- Holds two inductive sensors that tell a pallet truck's controller when the lift is about to reach its bottom and its top.
- They watch one lift link: 125 between pins, 34 wide with round ends. Take its fixed pivot as the datum, x rearward and z up. The link points forward, 25° below level at the bottom and 32° above at the top.
- Each sensor should switch about 2 mm of lift before the end of the 120 stroke, and be adjustable.
- Sensors are M12 x 1, 36 long, each with a collar and a nut 4 thick. They face the link's flat side with a 1.5 gap.
- The bracket stands on a horizontal steel plate whose top is at z = -113. A bulkhead's back face is at x = -92.
- No load but the sensors and the truck's shaking. Indoors, 200 needed yearly.

Both sensors look the same way at the same link, so one flat upright plate holds them. It is laser-cut from 5 mm S235, 44 wide and 185 high, and its lower edge is the weld.

Each sensor sits 75 from the link's pivot, where the link's edge sweeps across it. At the end of travel the edge has passed the sensor's middle by 1.5. At that radius 1.5 is about 2 mm of lift, as asked. That puts the sensors at x = -60, z = -45 and x = -54, z = 52.

The holes are slots, 20.4 by 12.4, turned along the link's path. A sensor can shift 4 either way, which moves its switching point without changing its gap. The plate stands 7.5 from the link's face, so the 4 thick nut fits between with 3.5 to spare. The slots are plain, so the laser finishes the piece.

The part in build123d (millimetres):

```python
"""Limit bracket.

x and z are the truck's: the link's fixed pivot, the brief's datum, lies at UPPER_END, x = 399.2 and z = 493.
"""

import math
from build123d import *

SIDES = (-1, 1)


def polar(origin, length, angle):
    return origin[0] + length * math.cos(math.radians(angle)), origin[1] + length * math.sin(math.radians(angle))


LIFT = 120
LINK_L, LINK_RISE = 125, 53  # between the link's pins, and how far its fixed pivot lies above the other pin at the bottom of the lift
LINK_RUN = math.sqrt(LINK_L**2 - LINK_RISE**2)
ROCKER_AT = (230, 46)
UPPER_AT = (286, 440)
ROCKER_END, UPPER_END = [(x + LINK_RUN, z + LINK_RISE) for x, z in (ROCKER_AT, UPPER_AT)]
LOBE = 17
PLATE_Z = 360
PLATE_T = 20
PLATE_TOP = PLATE_Z + PLATE_T
LIMIT_T = 5
LIMIT_R = 75
LIMIT_LAP = 1.5
LIMIT_SLOT = (20.4, 12.4)
LIMIT_ANGLES = [180 + math.degrees(math.asin((LINK_RISE - h) / LINK_L) - s * math.asin((LOBE - LIMIT_LAP) / LIMIT_R)) for h, s in zip((0, LIFT), SIDES)]
LIMITS = [polar(UPPER_END, LIMIT_R, a) for a in LIMIT_ANGLES]


def outline(*corners):
    """A flat outline through corners (x, y) or (x, y, radius)."""
    with BuildSketch() as flat:
        Polygon(*[c[:2] for c in corners], align=None)
        for x, y, *radius in corners:
            if radius and radius[0] > 0:
                fillet(flat.vertices().sort_by_distance((x, y, 0))[0], radius[0])
    return flat.sketch


def span(x0, x1, y0, y1, radius=0):
    """A rectangle between its edges."""
    return outline((x0, y0, radius), (x1, y0, radius), (x1, y1, radius), (x0, y1, radius))


with BuildPart() as bracket:
    with BuildSketch(Plane.XZ):
        add(span(320, 364, PLATE_TOP, LIMITS[1][1] + 20))
        with Locations(*[Location(place, angle + 90) for place, angle in zip(LIMITS, LIMIT_ANGLES)]):  # each sensor is set along the link's way
            SlotOverall(*LIMIT_SLOT, mode=Mode.SUBTRACT)
    extrude(amount=LIMIT_T / 2, both=True)

result = bracket.part
```
